Under a robot's shoulder, a piece is needed that stops the arm's swing and carries a light shelf. From the column's axis and the arm's underside, it is screwed to a carriage plate at y = -54 with M4 threads at (±38, 5.5), passes round a fixed strip 50 wide that reaches y = -69, and fits below a bracket whose underside is at z = 34 in front of y = -71.8 and at z = 23 behind. The shelf's top is at z = -1, with M4 screws at (±30, -72); swung out by 90°, the arm's side lies at y = -89, where 10 mm long M4 buffers at x = ±35.5, z = 18.5 must meet it, take 3 J and then bear the motor's 1 kN. Yearly need: 1,000.

A buffer force of 1 kN should go straight back into the carriage. The riser therefore has two cheeks, 17 mm wide, directly behind the buffers, and a 7 mm bridge that joins them in front of the strip. The cheeks stand 54 mm apart, which clears the strip by 2 mm a side.

The front face lies at y = -79, so a 10 mm buffer ends where the arm's side arrives at 90°. The bridge rises to z = 34, up to the bracket. Behind it the cheeks stop at 22.8, which leaves 0.2 mm there, so the two pieces meet only at the front.

Long M4 screws go in from the front through the cheeks, with their heads sunk 6.5 mm. The shelf's threads enter from below at the inner corners, where the 6.5 mm radius leaves metal round them.

Its features lie on three sides, so it is milled from 6061 in three set-ups and anodised.

CAD program (FreeCAD, mm):

```python
"""Riser."""

import FreeCAD as App
import Part
from FreeCAD import Vector

UP = Vector(0, 0, 1)
BACK = Vector(0, 1, 0)
SIDES = (1, -1)
PITCH = {2: 0.4, 2.5: 0.45, 3: 0.5, 4: 0.7, 5: 0.8, 6: 1.0, 10: 1.5}
CLEARANCE = {3: 3.4, 4: 4.5, 5: 5.5, 6: 6.6}
SEAM_GAP = 0.2  # between pieces that meet but don't bear on each other
RAIL_SEAT = -22
BLOCK_H = 24
SLED_BACK = RAIL_SEAT - BLOCK_H
SLED_T = 8
SLED_FRONT = SLED_BACK - SLED_T
CHEEK_IN, CHEEK_OUT, RISER_BACK, RISER_FRONT = 27, 44, -72, -79
CHEEK_X = (CHEEK_IN + CHEEK_OUT) / 2
BRACKET_FROM = 34
HEEL_FROM = 23  # the bracket's cheeks reach down behind the riser's front
RISER_SCREW_X, RISER_SCREW_Z, RISER_BUFFER_Z = 38, 5.5, 18.5
SHELF_TOP = -1
SHELF_SCREW_X = 30


def clear(m, depth, at, way, pocket):
    """Cutters for a through hole with a counterbore: diameter, depth."""
    return [Part.makeCylinder(CLEARANCE[m] / 2, depth, at, way),
            Part.makeCylinder(pocket[0] / 2, pocket[1], at, way)]


def tapped(m, depth, at, way):
    """Cutters for a blind tapped hole: thread, core and drill point."""
    core = m - PITCH[m]
    drill_depth = depth + 3 * PITCH[m]  # how far the drill's full diameter goes
    return [Part.makeCylinder(m / 2, depth, at, way),
            Part.makeCylinder(core / 2, drill_depth, at, way),
            Part.makeCone(core / 2, 0, 0.3 * core, at + way * drill_depth, way)]


def fork(z, bridge, height):
    """A piece that reaches round the front strip with two cheeks."""
    body = Part.makeBox(2 * CHEEK_OUT, SLED_FRONT - RISER_FRONT, height,
                        Vector(-CHEEK_OUT, RISER_FRONT, z))
    gap = Part.makeBox(2 * CHEEK_IN, 2 * (SLED_FRONT - bridge), height + 2,
                       Vector(-CHEEK_IN, bridge, z - 1))
    corners = [e for e in gap.Edges
               if e.BoundBox.ZLength > height and abs(e.CenterOfMass.y - bridge) < 0.01]
    return body.cut(gap.makeFillet(6.5, corners))


part = fork(SHELF_TOP, RISER_BACK, BRACKET_FROM - SHELF_TOP)
part = part.cut(Part.makeBox(3 * CHEEK_OUT, CHEEK_OUT, BRACKET_FROM,
                             Vector(-1.5 * CHEEK_OUT, RISER_BACK, HEEL_FROM - SEAM_GAP)))
part = part.removeSplitter()

holes = []
for x in SIDES:
    # shelf
    holes += tapped(4, 7.5, Vector(x * SHELF_SCREW_X, RISER_BACK, SHELF_TOP), UP)
    # screws
    holes += clear(4, SLED_FRONT - RISER_FRONT,
                   Vector(x * RISER_SCREW_X, RISER_FRONT, RISER_SCREW_Z), BACK, pocket=(8, 6.5))
    # buffers
    holes += tapped(4, 7.5, Vector(x * CHEEK_X, RISER_FRONT, RISER_BUFFER_Z), BACK)

for hole in holes:
    part = part.cut(hole)

result = part.removeSplitter()
Part.show(result)
```
